The cap hides the wheel screw of a toy desert racer and should look like heavy truck hardware. Heights are from the rim's outer face, outward positive; sizes in mm.

- The rim's neck is 39.2 across. On two opposite sides it has springy catches, 10 wide, 40.2 over their crests at height -1.0 to -1.2. At -2.6 the rim steps out.
- The rim's hub, 10.8 across, stands 0.9 proud. Beside the screw it may have a moulding stub 0.5 high.
- The screw's head is 4 across and reaches 2.5.
- The tyre's opening is 44.6 across. In one stance the car stands on the tyre's side, with the floor at 3.9.
- A thumb should press it on with less than 30 N. It should hold against a 40 N pull, yet come off with a blade.

Four to a car, 400,000 a year.

The catches do the springing, so the cap can be a plain stiff ABS moulding. Its skirt is bored 40.3 mm and has a bead 0.4 mm high inside. The bead hooks 0.35 mm behind each catch and clears the neck elsewhere. It is low enough to be stripped off the core without slides. I estimate 25 N to fit and 45 N to pull off; both are to be tested.

The cap is 43 mm across, which leaves 0.8 mm to the tyre all round.

A dummy hexagon nut in the middle gives the height that the screw needs. Its hollow clears the head by 0.2 mm, and a countersink 8.7 mm across at its mouth clears the moulding stub. The nut ends at 3.8 mm, only 0.1 mm off the floor, so it may scuff when the tyre is squashed.

Fifteen studs and thirty rivets on stepped rings give the truck look.

CAD program (CadQuery, mm):

```python
"""Hub cap. z runs along the axle from the middle of the tyre, and outward is -z; the rim's outer face lies at z = -20.6."""

import math
import cadquery as cq

WALL = 1.5
HUB_D = 43
CAP_Z = -22.5
RING_D, DISH_D, FACE_STEP = 34, 29, 0.45  # the cap's face has a ring of rivets, and inside it a sunk dish of studs
STUDS, STUD_R, STUD_D, STUD_H = 15, 12.6, 2, 0.9
RIVETS, RIVET_R, RIVET_D, RIVET_H = 30, 15.7, 1, 0.5
CROWN_D, NUT_AF, NUT_Z = 21, 9.5, -24.4  # raised middle of the hub cap
GATE_RELIEF_D = 9  # a countersink inside it clears the rim's gate by 0.5 and more
BEAD_Z = 18
RIM_D = 40.2
RIM_FLOOR_Z = -20.6
BARB, BARB_Z = 0.4, -19.4  # the hub cap's bead
AXLE_HEAD_Z = -18.7
AXLE_HEAD_H = 1.8
RIM_SEAT_Z = AXLE_HEAD_Z - AXLE_HEAD_H - 1
DOWN = (0, 0, -1)


def tan(degrees):
    return math.tan(math.radians(degrees))


def outward(z):
    """A workplane at height z that faces outward."""
    return cq.Workplane(cq.Plane(origin=(0, 0, z), xDir=(-1, 0, 0), normal=DOWN))


def boss(at, d, height, way, draft):
    """A round boss or cored pocket, d across at its foot, that narrows along way."""
    cone = cq.Solid.makeCone(d / 2, d / 2 - height * tan(draft), height, cq.Vector(*at), cq.Vector(*way))
    return cq.Workplane(obj=cone)


def turned(points):
    """A profile of (radius, z) revolved about z."""
    return cq.Workplane("XZ").polyline(points).close().revolve(360, (0, 0), (0, 1))


def hexagon(z, across_flats, height, draft):
    return outward(z).polygon(6, across_flats / math.cos(math.radians(30))).extrude(height, taper=draft)


def hub_face(body, ring, dish):
    """The dummy rivets on the ring of a hub face, and the studs in its dish."""
    stud = cq.Solid.makeCone(STUD_D / 2, STUD_D / 2 - 0.15, STUD_H)
    rivet = cq.Solid.makeCone(RIVET_D / 2 + 0.05, RIVET_D / 2 - 0.05, RIVET_H)
    studs = outward(dish).polarArray(STUD_R, 0, 360, STUDS).eachpoint(lambda loc: stud.moved(loc), True)
    rivets = outward(ring).polarArray(RIVET_R, 180 / RIVETS, 360, RIVETS).eachpoint(lambda loc: rivet.moved(loc), True)
    return body.union(studs).union(rivets)


r, crown, skirt = HUB_D / 2, CROWN_D / 2, RIM_D / 2 + 0.05
floor, plateau, ring, dish = RIM_FLOOR_Z - 0.05, CAP_Z - 0.2, CAP_Z + FACE_STEP, CAP_Z + 2 * FACE_STEP
cap = turned([(0, plateau), (crown - 0.3, plateau), (crown, dish), (DISH_D / 2 - 0.1, dish), (DISH_D / 2, ring), (RING_D / 2 - 0.1, ring), (RING_D / 2, CAP_Z), (r - 0.4, CAP_Z), (r - 0.08, CAP_Z + 0.4), (r, -BEAD_Z - 0.05),
              (skirt, -BEAD_Z - 0.05), (skirt - BARB, BARB_Z + BARB + 0.25), (skirt - BARB, BARB_Z + BARB), (skirt, BARB_Z), (skirt, floor), (crown - 1.2, floor), (crown - 1.5, RIM_SEAT_Z - 0.15), (0, RIM_SEAT_Z - 0.15)])
cap = cap.union(hexagon(plateau, NUT_AF, plateau - NUT_Z, 5))
cap = cap.cut(boss((0, 0, RIM_SEAT_Z), NUT_AF - 2.6, RIM_SEAT_Z - NUT_Z - 1.1, DOWN, 5))
cap = cap.cut(boss((0, 0, RIM_SEAT_Z), GATE_RELIEF_D, WALL, DOWN, 45))
cap = hub_face(cap, ring, dish)

result = cap
```
